Between the first gear stage and the traction motor we need a piece that centres the motor, closes the oil space and holds the breather.

Heights are from the gear barrel's top face. The barrel is 121.9 mm outside. Six M6x90 screws on a 108 mm circle clamp this part and the barrel to the flange below; their heads seat at 19 mm. Liquid sealant closes the joint with the barrel and lies under these heads. The motor's face is at 37 mm: 130 mm square, spigot 110 by 5 mm, four M8 on a 145 mm circle. On the motor's shaft sits the sun gear, with a 28 mm seal track from 12 to 21 mm and a 48 mm clamp hub from 21 to 31.5 mm. The seal is 28x40x7. Planet pins turn within a 39 mm radius up to 1.7 mm.

Oil stands near the barrel's top and grows by about 110 cm³ when hot; leave more air than that. Frame plates stand 77.8 mm to each side. The motor weighs 10 kg and reacts with 27 N·m. Keep it light. 200 a year.

Loads are small, so the work is in fitting everything into 37 mm of height. The part is a 133 mm square block of 6061, milled in three set-ups. Its skirt reaches 5 mm down over the barrel and centres on it, and a 110 mm recess on top centres the motor on the same axis.

The seal sits at 12 to 19 mm, in a boss that hangs into the gear space. Above it a 52 mm room clears the clamp hub by 2 mm.

Air is the tight item. The 96 mm gear space holds about 90 cm³, so a ring groove, 58 to 93 mm across, rises round the seal to 28.5 mm and adds 60 cm³. The breather's M10x1 hole enters near the groove's top, where the air collects.

Five blind pockets between the barrel screws save mass. The sixth place stays solid for the breather. The edges are broken and the surface is anodised.

The model, in build123d:

```python
"""Adapter. Heights are over the wheel axle; the barrel's top face, the brief's zero, is at z = 156."""

from math import cos, radians, sin, tan
from build123d import *

EDGE = 0.5  # lead-in chamfer
BREAK = 0.4  # of the cut edges that a hand meets
CLEAR = {3: 3.4, 4: 4.5, 5: 5.5, 6: 6.6, 8: 9}
PITCH = {3: 0.5, 4: 0.7, 5: 0.8, 6: 1, 8: 1.25, 10: 1, 27: 1.5, 30: 1.5}  # fine from M10 up
PLUG_D = 10
INPUT_SEAL = (28, 40, 7)
BARREL_D, BARREL_TOP, BARREL_PCD, BARREL_SCREWS, BARREL_SCREW_SEAT = 122, 156, 108, 6, 175
BARREL_POCKET_W = 7.5
BARREL_POCKET_SWEEP = 38
BARREL_POCKET_TURNS = range(0, 360, 360 // BARREL_SCREWS)
ADAPTER_W, ADAPTER_CORNER, ADAPTER_Z, MOTOR_Z = 133, 5, 151, 193
ADAPTER_ROOM_D, ADAPTER_WEB_Z, SEAL_BOSS_D, SEAL_BOSS_Z, SEAL_WAY_D = 96, 170, 48, 165, 34
SEAL_Z = BARREL_SCREW_SEAT - INPUT_SEAL[2]
AIR_ROOM_D, AIR_ROOM_TOP = (58, 93), 184.5  # a ring groove over the oil, which takes up its growth when hot
REGISTER_FLOOR, CLAMP_ROOM_D = 187.5, 52
ADAPTER_POCKET_SWEEP, ADAPTER_POCKET_DEPTH, ADAPTER_POCKET_TURNS = 34, 28, BARREL_POCKET_TURNS[1:]  # none where the breather stands
VENT_D = 6
VENT_Z = 180.5
VENT_THREAD = 10
MOTOR_SPIGOT_D = 110
MOTOR_PCD = 145


def polar(r, angle):
    return r * cos(radians(angle)), r * sin(radians(angle))


def circle_of(pcd, count, start=0):
    return [polar(pcd / 2, start + 360 * k / count) for k in range(count)]


def outline(points):
    """A closed outline; a third number rounds that corner."""
    with BuildSketch() as sketch:
        with BuildLine():
            Polyline(*[p[:2] for p in points], close=True)
        make_face()
        for p in points:
            if len(p) > 2:
                fillet(sketch.vertices().sort_by_distance((*p[:2], 0))[0], p[2])
    return sketch.sketch


def chamfered(profile):
    """The corners of a turned profile: (r, z), (r, z, chamfer) or (r, z, 0, radius)."""
    points = []
    for before, p, after in zip(profile[-1:] + profile[:-1], profile, profile[1:] + profile[:1]):
        if len(p) == 3:
            points += [tuple(Vector(*p[:2]) + (Vector(*q[:2]) - Vector(*p[:2])).normalized() * p[2])[:2] for q in (before, after)]
        else:
            points.append((*p[:2], *p[3:]))
    return points


def half_section(profile):
    return Plane.XZ * outline(chamfered(profile))


def sleeve(bore, outside, start, end, edge=EDGE):
    corner = (edge,) if edge else ()
    return [(bore / 2, start, *corner), (outside / 2, start, *corner), (outside / 2, end, *corner), (bore / 2, end, *corner)]


def turned(profile):
    with BuildPart() as part:
        revolve(half_section(profile), Axis.Z)
    return part.part


def drill_depth(size, thread):
    """Full-diameter depth of the tap drill under a blind thread."""
    return thread + 2 * PITCH[size]


def tapped_hole(size, thread):
    core, depth = (size - PITCH[size]) / 2, drill_depth(size, thread)
    return turned([(0, 0), (size / 2, 0), (size / 2, -thread), (core, -thread), (core, -depth), (0, -depth - core * tan(radians(20)))])


def at_height(z, points, down=False):
    return [Location((x, y, z), (180 * down, 0, 0)) for x, y in points]


def arc_slot(r, middle, sweep, width):
    with BuildSketch() as sketch:
        SlotArc(Edge.make_three_point_arc(*[polar(r, middle + side * sweep / 2) for side in (-1, 0, 1)]), width)
    return sketch.sketch


BARREL_HOLES, MOTOR_HOLES = circle_of(BARREL_PCD, BARREL_SCREWS, 30), circle_of(MOTOR_PCD, 4, 45)
MOTOR_THREAD, COUNTERBORE = 20, {6: 11, 8: 14}
ADAPTER_BORE = [(0, ADAPTER_Z), (BARREL_D / 2 + EDGE, ADAPTER_Z), (BARREL_D / 2, ADAPTER_Z + EDGE), (BARREL_D / 2, BARREL_TOP), (ADAPTER_ROOM_D / 2, BARREL_TOP),
                (ADAPTER_ROOM_D / 2, ADAPTER_WEB_Z), (SEAL_BOSS_D / 2, ADAPTER_WEB_Z), (SEAL_BOSS_D / 2, SEAL_BOSS_Z), (SEAL_WAY_D / 2, SEAL_BOSS_Z), (SEAL_WAY_D / 2, SEAL_Z),
                (INPUT_SEAL[1] / 2, SEAL_Z), (INPUT_SEAL[1] / 2, BARREL_SCREW_SEAT, EDGE), (CLAMP_ROOM_D / 2, BARREL_SCREW_SEAT), (CLAMP_ROOM_D / 2, REGISTER_FLOOR),
                (MOTOR_SPIGOT_D / 2, REGISTER_FLOOR), (MOTOR_SPIGOT_D / 2, MOTOR_Z - EDGE), (MOTOR_SPIGOT_D / 2 + EDGE, MOTOR_Z), (0, MOTOR_Z)]


def barrel_pocket(sweep=BARREL_POCKET_SWEEP):
    """Between two barrel screws, outside the air groove."""
    return arc_slot(BARREL_PCD / 2, 0, sweep, BARREL_POCKET_W)


def adapter_outline():
    with BuildSketch() as sketch:
        Rectangle(ADAPTER_W, ADAPTER_W)
        chamfer(sketch.vertices(), ADAPTER_CORNER)
    return sketch.sketch


with BuildPart() as part:
    extrude(Plane.XY.offset(ADAPTER_Z) * adapter_outline(), MOTOR_Z - ADAPTER_Z)
    chamfer(part.edges().filter_by(Plane.XY), BREAK)
    revolve(half_section(ADAPTER_BORE), Axis.Z, mode=Mode.SUBTRACT)
    revolve(half_section(sleeve(*AIR_ROOM_D, ADAPTER_WEB_Z, AIR_ROOM_TOP, 0)), Axis.Z, mode=Mode.SUBTRACT)
    for turn in ADAPTER_POCKET_TURNS:
        extrude(Location((0, 0, BARREL_TOP), turn) * barrel_pocket(ADAPTER_POCKET_SWEEP), ADAPTER_POCKET_DEPTH, dir=(0, 0, 1), mode=Mode.SUBTRACT)
    with Locations(*at_height(MOTOR_Z, BARREL_HOLES)):
        CounterBoreHole(CLEAR[6] / 2, COUNTERBORE[6] / 2, MOTOR_Z - BARREL_SCREW_SEAT)
    with Locations(*at_height(MOTOR_Z, MOTOR_HOLES)):
        add(tapped_hole(8, MOTOR_THREAD), mode=Mode.SUBTRACT)
    with Locations(Location((ADAPTER_W / 2, 0, VENT_Z), (0, 90, 0))):
        add(tapped_hole(PLUG_D, VENT_THREAD), mode=Mode.SUBTRACT)
        Cylinder(VENT_D / 2, (ADAPTER_W - AIR_ROOM_D[1]) / 2 + 1, align=(Align.CENTER, Align.CENTER, Align.MAX), mode=Mode.SUBTRACT)

result = part.part
```
